Belly and top of a desktop humanoid's torso; 500 a year, indoors. Datum: the front face, midway between the hip roll axes; x across, z up, d backward.

- Two hip servos bear on its back: axes x ±32.5, z 0; bosses 12.5 mm across, with 19 mm horns already on them when the servos come in from behind; M2 threads 7 mm either side of each axis at z 20, and above it at z 27. Stall torque is 2.94 N m, half of it taken here.
- Side plates, outer faces x ±52: threads at x ±46, z 54 and 69; under the top at x ±46, d 8 and 33.
- Top surface: z 87, back to d 41.
- A neck servo hangs under the top: axis d 14.5, body 12.2 wide from d 8.4 to 31.2, lug holes d 5.9 and 33.7.
- The battery tray's M2 screws enter from the front at x ±47.5, z 40 and 78.
- The leads of the battery and the chest light pass at z 24.5; the larger plug, the battery's, is 9.5 × 10 mm over its latch.
- A 28 × 24 loudspeaker sticks on behind, centred at z 6.

The hips and the neck servo must stay square to each other, so belly and top are one piece with a single bend. Laser-cut 5052 sheet, 1.5 mm, needs no tooling at 500 a year.

Half a stall, 1.47 N m, on three screws 4.7 to 7.4 mm from their common centre puts roughly 80 N on the worst one. Over 2 × 1.5 mm that is 27 MPa of bearing pressure.

Openings from below pass the servo bosses and the 19 mm horns on them. Between them the belly runs down to z −7.5, which backs the whole loudspeaker. A 30 × 11 mm window lets the battery's 9.5 × 10 mm plug through. The neck servo's window leaves 0.25 mm all round. Its front lug hole ends 1.7 mm from the line where the bend begins, short of the usual two thicknesses, 3 mm, and an unbroken bend can pull it oval. So the bend has a 7 mm gap in front of this hole: the nearest bent metal is then √(3.5² + 2.9²) − 1.2 = 3.3 mm from the hole's edge. The other 97 mm of the bend hold belly and top square.

Most holes are 2.4 mm clearance for M2. The four for the tray are 3.75 mm, for self-clinching nuts, because 1.5 mm sheet is too thin to tap.

The model, in build123d:

```python
"""Front plate. Belly and top of the torso in one bend; the pan servo hangs under the top.
Here y points up and z backward: they are the brief's z and d."""

from math import cos, radians, sin, tan
from build123d import *

SHEET = 1.5
M2_CLEAR = 2.4
CLINCH_HOLE = 3.75
SERVO_H = 38
SCREW_R = 7  # four M2 on this radius, on every horn and on both faces of the case
PATTERN_X = 20  # from the output to the middle of the case's four holes
HORN_FACE = 6
CASE_HOLES = [(PATTERN_X, SCREW_R), (PATTERN_X, -SCREW_R), (PATTERN_X + SCREW_R, 0), (PATTERN_X - SCREW_R, 0)]
MICRO_NOSE = 6.1
MICRO_TAIL = 16.7
MICRO_W = 12.2
MICRO_LUGS = (-8.6, 19.2)
MICRO_PLAY = 0.25  # round its case in a window
BEND_GAP = 7  # in front of the pan servo's front lug hole, which an unbroken bend would pull oval
HOLDER_W = SERVO_H + 2 * SHEET  # outside of a bracket that clasps the case
YOKE_REACH = 24.5
HIP_X = 32.5
SHOULDER_X = 81
TORSO_TOP = 87
PITCH_SERVO_X = SHOULDER_X - YOKE_REACH - HORN_FACE - SERVO_H / 2
FRAME_X, FRAME_Y = PITCH_SERVO_X + HOLDER_W / 2, HOLDER_W / 2  # outside of the frame
SIDE_BOTTOM = 32
SIDE_TAB_HOLE = 6
TOP_SCREWS_Y = 12.5
TAB_SCREWS_Z = (54, 69)
FRONT_WINDOW = (30, 11)
WIRE_WINDOW_Z = 24.5
TRAY_SCREW_X = 47.5
TRAY_SCREWS_Z = (40, 78)
TRAY_SCREWS = [(s * TRAY_SCREW_X, z) for s in (-1, 1) for z in TRAY_SCREWS_Z]
PAN_Y = -6


def contour(*corners, holes=()):
    """An outline through corners (x, y) or (x, y, radius), less round holes (x, y, diameter)."""
    with BuildSketch() as shape:
        Polygon(*[c[:2] for c in corners], align=None)
        for x, y, radius in (c for c in corners if len(c) == 3):
            fillet(shape.vertices().sort_by_distance((x, y, 0))[0], radius)
        for x, y, d in holes:
            with Locations((x, y)):
                Circle(d / 2, mode=Mode.SUBTRACT)
    return shape.sketch


def both_sides(*corners):
    """The corners of a right half, followed by their mirror images."""
    return [*corners, *[(-c[0], *c[1:]) for c in reversed(corners) if c[0]]]


def tab(x0, x1, length, radius=1, holes=()):
    """A plain flange with rounded tips."""
    return contour((x0, 0), (x1, 0), (x1, length, radius), (x0, length, radius), holes=holes)


def flange(wall, way, at, span, angle, outline, t=SHEET, reliefs=()):
    """An edge flange on the piece that is being built; returns its plane.
    The sheet lies on the plane wall, from z = 0 to t. The flange's outside corner lies at the distance `at` in the direction
    `way` ("+x", "-x", "+y", "-y"), and runs along the wall's other axis over span. A positive angle folds toward +z.
    outline: x as along that other axis, y from the outside corner. reliefs: the ends of span (0, 1) that get a slot."""
    out, along = (wall.x_dir, wall.y_dir) if way[1] == "x" else (wall.y_dir, wall.x_dir)
    out = out if way[0] == "+" else -out
    up = wall.z_dir if angle > 0 else -wall.z_dir
    corner, turn = wall.origin + out * at + wall.z_dir * t * (angle < 0), radians(abs(angle))
    setback, length = 2 * t * tan(turn / 2), span[1] - span[0]
    section = Plane(corner + along * sum(span) / 2, x_dir=out, z_dir=out.cross(up))
    extrude(section * contour((-setback, 0), (t, 0), (t, t), (-setback, t)), length / 2, both=True, mode=Mode.SUBTRACT)
    for end in reliefs:
        with BuildSketch(Plane(corner + along * (span[end] + (end - 0.5) * t), x_dir=out, z_dir=up), mode=Mode.PRIVATE) as slot:
            SlotCenterToCenter(2 * setback + t, t)
        extrude(slot.sketch, t, mode=Mode.SUBTRACT)
    with BuildSketch(section, mode=Mode.PRIVATE) as bend:
        with Locations((-setback, 2 * t)):
            Circle(2 * t)
            Circle(t, mode=Mode.SUBTRACT)
            Polygon((0, 0), (0, -4 * t), (4 * t * sin(turn), -4 * t * cos(turn)), align=None, mode=Mode.INTERSECT)
    extrude(bend.sketch, length / 2, both=True)
    leg, inside = out * cos(turn) + up * sin(turn), up * cos(turn) - out * sin(turn)
    plane = Plane(corner, x_dir=leg.cross(inside), z_dir=inside)
    with BuildSketch(plane, mode=Mode.PRIVATE) as flat:
        add(outline if plane.x_dir.dot(along) > 0 else outline.mirror(Plane.YZ))
        with Locations((0, setback)):
            Rectangle(400, 10, align=(Align.CENTER, Align.MAX), mode=Mode.SUBTRACT)
    extrude(flat.sketch, t, dir=inside)
    return plane


def frame_outline(top, window):
    """The belly: keyholes clear the hip servos' bosses and horns, a window passes the leads."""
    slot = 3.5
    half = [(19.3, -7.5, 1), (22.6, 7.2), (HIP_X - slot, 13), (HIP_X - slot, 20, 1), (HIP_X + slot, 20, 1), (HIP_X + slot, 13), (42, 6.5, 1), (50.5, 30, 3), (FRAME_X, SIDE_BOTTOM), (FRAME_X, top)]
    holes = [(s * HIP_X + y, x, M2_CLEAR) for s in (-1, 1) for x, y in CASE_HOLES[:3]]
    holes += [(s * (FRAME_X - SIDE_TAB_HOLE), z, M2_CLEAR) for s in (-1, 1) for z in TAB_SCREWS_Z]
    with BuildSketch() as shape:
        add(contour(*both_sides(*half), holes=holes))
        with Locations((0, WIRE_WINDOW_Z)):
            RectangleRounded(*window, 2, mode=Mode.SUBTRACT)
    return shape.sketch


pan = FRAME_Y + PAN_Y
holes = [(i * (FRAME_X - SIDE_TAB_HOLE), FRAME_Y + j * TOP_SCREWS_Y, M2_CLEAR) for i in (-1, 1) for j in (-1, 1)]
with BuildSketch() as top:
    add(tab(-FRAME_X, FRAME_X, 2 * FRAME_Y, holes=holes + [(0, pan + y, M2_CLEAR) for y in MICRO_LUGS]))
    with Locations((0, pan - MICRO_NOSE - MICRO_PLAY)):
        Rectangle(MICRO_W + 2 * MICRO_PLAY, MICRO_NOSE + MICRO_TAIL + 2 * MICRO_PLAY, align=(Align.CENTER, Align.MIN), mode=Mode.SUBTRACT)
with BuildPart() as plate:
    extrude(frame_outline(TORSO_TOP, FRONT_WINDOW), SHEET)
    with Locations(*TRAY_SCREWS):
        Hole(CLINCH_HOLE / 2)
    flange(Plane.XY, "+y", TORSO_TOP, (-FRAME_X, FRAME_X), 90, top.sketch)
    with Locations((0, TORSO_TOP)):
        Box(BEND_GAP, 4 * SHEET, 4 * SHEET, mode=Mode.SUBTRACT)  # the bend reaches two thicknesses from its outside corner

result = plate.part
```
